Job: the frame that carries a dark 3 mm acrylic window in front of a stereo camera, on an outdoor robot.

The frame closes the front of a 2 mm aluminium cover and is welded to it. That opening is a symmetrical trapezium: 320 mm wide at the base, 136 mm at the top, 192 mm high. Take the middle of the base as datum. The camera's two lenses look out at 60 mm to each side and 90 mm up, through 36 mm ports in the window. They sit just behind the frame and need a free view downward and sideways.

The window lies on the frame's outer face, glued round its edge, so it needs a continuous land of about 5 mm. An open lid of about 1 kg may lean on the window's top edge. Numbers: 20 a year.

I make a flat ring from 2 mm 5052 aluminium, the same metal as the cover it is welded to. Laser cutting gives both outlines in one operation.

The outer edge follows the cover: 320 mm at the base, 136 mm at the top, 192 mm high. Along the sides and top the ring is 9 mm wide. The window's edge can stop 4 mm inside the outline, clear of the weld, and still have 5 mm of land for the glue.

The bottom is different. There the frame is a sill 40 mm high, which ties the two narrow sides together. The lens ports begin at 90 - 18 = 72 mm, so the sill stays 32 mm below them and out of the view.

All corners are rounded to 3 mm. The lid's weight is a few newtons at most on the frame, so 2 mm is enough.

The model, in CadQuery:

```python
"""Hood front."""

import math
import cadquery as cq

SKIN = 2
HOOD_FOOT = 160
HOOD_CROWN = 68
HOOD_H = 192
HOOD_SILL = 40


def cos(degrees):
    return math.cos(math.radians(degrees))


def tan(degrees):
    return math.tan(math.radians(degrees))


HOOD_LEAN = math.degrees(math.atan2(HOOD_FOOT - HOOD_CROWN, HOOD_H))


def hood_face(inset, low):
    wide = HOOD_FOOT - inset / cos(HOOD_LEAN)
    return [(s * (wide - z * tan(HOOD_LEAN)), z) for s, z in ((-1, low), (1, low), (1, HOOD_H - inset), (-1, HOOD_H - inset))]


front = (
    cq.Workplane("XY")
    .polyline(hood_face(0, 0)).close()
    .polyline(hood_face(9, HOOD_SILL)).close()
    .extrude(SKIN)
    .edges("|Z").fillet(3)
)

result = front
```
